At the front of a belt conveyor, a bearing block 45 mm thick continues each side rail and carries the end of a roller. This part holds block and rail together on their common inner face. From the rail's end at mid-height, four M6 screws come through the block at 28 and 79 mm outward, 22.5 mm above and below. The rail has slots for M6 nuts at the same two heights. The roller's end passes 8 mm from the face, from 70 mm outward on, and the bearing's edge begins at 94 mm. The belt runs 45 mm above and below mid-height. A person leaning on the tip, 160 mm out, puts 150 N on each side. Sixty a year.

There are only 8 mm between the rail and the roller, so a nut or a screw head beside the roller is out. I use a flat 6 mm plate of S235 with the four block screws threaded straight into it. They get six turns each and end flush, and 2 mm remain to the roller.

The plate is 70 mm high to fit between the belt's two runs, and 166 mm long. It stops at 89 mm, 5 mm short of the bearing. On the rail, two screws at 25 and 65 mm, one in each slot, stand 60 mm apart. The 150 N make about 31 N·m about their middle, or some 0.5 kN on each. Here the heads may stand proud, as the roller is far away. Laser cutting gives the outline and holes; then it is tapped and zinc plated.

CAD program (CadQuery, mm):

```python
"""Joiner."""

import cadquery as cq

CLEAR = {3: 3.4, 4: 4.5, 5: 5.5, 6: 6.6, 8: 9, 10: 11, 12: 13.5}
P = 45
NOSE_SCREWS = [(y, z) for y in (28, 79) for z in (-P / 2, P / 2)]
JOINER_T = 6
JOINER_SLOT_SCREWS = [(-25, P / 2), (-65, -P / 2)]

block_screws = NOSE_SCREWS

y0, y1 = JOINER_SLOT_SCREWS[-1][0] - 12, block_screws[-1][0] + 10

result = (
    cq.Workplane("YZ", origin=(-JOINER_T, 0, 0))
    .center((y0 + y1) / 2, 0)
    .rect(y1 - y0, 70)
    .extrude(JOINER_T)
    .edges("|X")
    .fillet(4)
    .cut(cq.Workplane("YZ").pushPoints(block_screws).circle(6 / 2).extrude(-JOINER_T))
    .cut(cq.Workplane("YZ").pushPoints(JOINER_SLOT_SCREWS).circle(CLEAR[6] / 2).extrude(-JOINER_T))
)
```
